- Four are needed a year, one for each vending kiosk.
- The part closes the left side of a three-sided base cabinet and carries load from the cabinet's top sheet to its floor sheet. About 60 kg stands on the cabinet.
- Plan, from the sharp outer corner between front and left side: the side's outer face runs 883.7 to the rear, at 60° to the front. There it meets a back face 40 wide, at an inside angle of 120°. The right side's wall ends at the middle of that back face, and the two are joined there.
- Heights above the ground: underside of the floor sheet 30, upper face of the top sheet 700.
- A door fills the front. Its edge lies 27.9 from the corner, and it needs a gap of 3.
- Public foyer: shoes, trolleys, wet mops.

The side, the strip that frames the door and half of the back can all come from one sheet, so I fold them instead of joining three pieces. That leaves no weld on the front corner, where people see it, and both long upright edges are stiffened by their folds.

The sheet is DC01, 1.21 thick, which bends cleanly, welds easily and takes paint. It is 670 high, from the floor sheet's underside to the top sheet's upper face.

The front fold turns through 120° and makes a stile 24.9 wide, which leaves the door its gap of 3. The rear fold turns through 60° and gives 20, exactly half of the back, so the seam with the other wall falls in the middle. Both bends have an inside radius of 2.

Laser and press brake need no special tool for four a year. The wall is coated after welding, so the seams are covered too.

CAD program (CadQuery, mm):

```python
"""Base wall."""

import math
import cadquery as cq


def sin(angle):
    return math.sin(math.radians(angle))


def cos(angle):
    return math.cos(math.radians(angle))


def tan(angle):
    return math.tan(math.radians(angle))


steel_t, bend_r = 1.21, 2  # 18 gauge sheet
setback = steel_t + bend_r
post_w = 40
half_w, side_depth, wall_angle = 280, 315, 30
base_half = half_w + side_depth * tan(wall_angle)
floor_z = 30
base_z = 700
stile_x = 437


def bend_point(x, radius, angle, flat=0):
    """A point on the bend that starts at x, at this angle from its foot, or beyond it along the flange."""
    return (
        x + radius * sin(angle) + flat * cos(angle),
        setback - radius * cos(angle) + flat * sin(angle),
    )


def base_wall():
    """One side with its front stile and half of the narrow back; drawn from the sharp front corner at its foot, 30 above the ground.
    x runs rearward, y up, z inward."""
    length, height = (base_half - post_w / 2) / sin(wall_angle), base_z - floor_z
    front, rear = setback * tan(60), setback * tan(30)
    back = length - rear
    stile_flat = base_half - stile_x - front
    back_flat = post_w / 2 - rear
    return (
        cq.Workplane("XZ")
        # outer face, from the stile's edge to the back's edge
        .moveTo(*bend_point(front, setback, -120, -stile_flat))
        .lineTo(*bend_point(front, setback, -120))
        .threePointArc(bend_point(front, setback, -60), (front, 0))
        .lineTo(back, 0)
        .threePointArc(bend_point(back, setback, 30), bend_point(back, setback, 60))
        .lineTo(*bend_point(back, setback, 60, back_flat))
        # inner face, back to the stile
        .lineTo(*bend_point(back, bend_r, 60, back_flat))
        .lineTo(*bend_point(back, bend_r, 60))
        .threePointArc(bend_point(back, bend_r, 30), (back, steel_t))
        .lineTo(front, steel_t)
        .threePointArc(bend_point(front, bend_r, -60), bend_point(front, bend_r, -120))
        .lineTo(*bend_point(front, bend_r, -120, -stile_flat))
        .close()
        .extrude(-height)
    )


result = base_wall()
```
